A vacuum pump needs a bottom cover, 500 a year, that closes its wiring room against the atmosphere and carries off the coil heat coming down through the base above. The base offers a flat face 350 mm across with a 176 mm opening, six M6 threads on a 224 mm circle (from 10°, every 60°) and four M12 threads on 320 mm at 75, 105, 255 and 285°, whose bolts come up from a steel carrier plate lying flat under the cover. Water at 3 bar and 5 to 25 °C enters and leaves the rim at -23° and 45° through G1/8 elbows, each needing a flat seat 17 mm across, and corrosive exhaust can reach the inside when the nitrogen purge stops.

Cooling water and vacuum meet in this part, so I keep the water in solid metal, with no joint between the two. The cover is turned from 6061-T6, which conducts heat well, and nickel plated where gas or water touches it. Two 8.8 mm waterways are gun-drilled from the rim and meet at the centre. Each mouth is a water port, so no drilling needs a plug.

The thickness of 20 mm takes the 17 mm elbow seats with 1.5 mm to spare on each side and leaves 5.6 mm over the waterways. An O-ring groove 188 mm across inside surrounds the opening; it is 3.05 mm deep and squeezes a 4 mm cord by 24%. It still leaves 2.5 mm above the water. Counterbores 7 mm deep sink the 6 mm heads of the M6 screws, so that the carrier plate lies flat. The M12 bolts pass through 13.5 mm holes.

CAD program (CadQuery, mm):

```python
"""Cover."""

from math import cos, radians, sin, tan
import cadquery as cq

DRUM_R = 175
COVER_Z = 20
COVER_SEAL_R = 94
SEAL_W = 5.2
SEAL_H = 3.05
BOLT_R = 160
SPOT_R = 174
WATER_ANGLES = (-23, 45)


def polar(r, angle):
    return r * cos(radians(angle)), r * sin(radians(angle))


MOUNT_HOLES = [polar(BOLT_R, a) for a in (255, 285, 75, 105)]
WATER_TAP_D, WATER_TAP_DEPTH = 9.73, 10  # G1/8
WATER_DRILL_D, WATER_DRILL_DEPTH = 8.8, SPOT_R + 3
WATER_SPOT_D = 17

base = cq.Workplane("XY")

cover = (
    base.circle(DRUM_R)
    .extrude(COVER_Z)
    .faces("<Z").edges().chamfer(0.5)
    .faces(">Z").edges().chamfer(0.3)
)

# Seal groove
cover = cover.cut(
    cq.Workplane("XY", origin=(0, 0, COVER_Z - SEAL_H))
    .circle(COVER_SEAL_R + SEAL_W)
    .circle(COVER_SEAL_R)
    .extrude(SEAL_H + 1)
)

# Cover screws, counterbored from below, and mounting holes
cover = (
    cover.copyWorkplane(base)
    .polarArray(112, 10, 360, 6)
    .circle(6.6 / 2)
    .cutBlind(COVER_Z + 1)
    .copyWorkplane(base)
    .polarArray(112, 10, 360, 6)
    .circle(11 / 2)
    .cutBlind(7)
    .copyWorkplane(base)
    .pushPoints(MOUNT_HOLES)
    .circle(13.5 / 2)
    .cutBlind(COVER_Z + 1)
)

# Waterway along x: spot face, thread at its major diameter, drill with its point
drill_end = SPOT_R - WATER_DRILL_DEPTH
waterway = (
    cq.Workplane("XZ", origin=(0, 0, COVER_Z / 2))
    .polyline([
        (SPOT_R + 2, 0),
        (SPOT_R + 2, WATER_SPOT_D / 2),
        (SPOT_R, WATER_SPOT_D / 2),
        (SPOT_R, WATER_TAP_D / 2),
        (SPOT_R - WATER_TAP_DEPTH, WATER_TAP_D / 2),
        (SPOT_R - WATER_TAP_DEPTH, WATER_DRILL_D / 2),
        (drill_end, WATER_DRILL_D / 2),
        (drill_end - WATER_DRILL_D / 2 / tan(radians(59)), 0),
    ])
    .close()
    .revolve(360, (0, 0, 0), (1, 0, 0))
)
for angle in WATER_ANGLES:
    cover = cover.cut(waterway.rotate((0, 0, 0), (0, 0, 1), angle))

result = cover
```
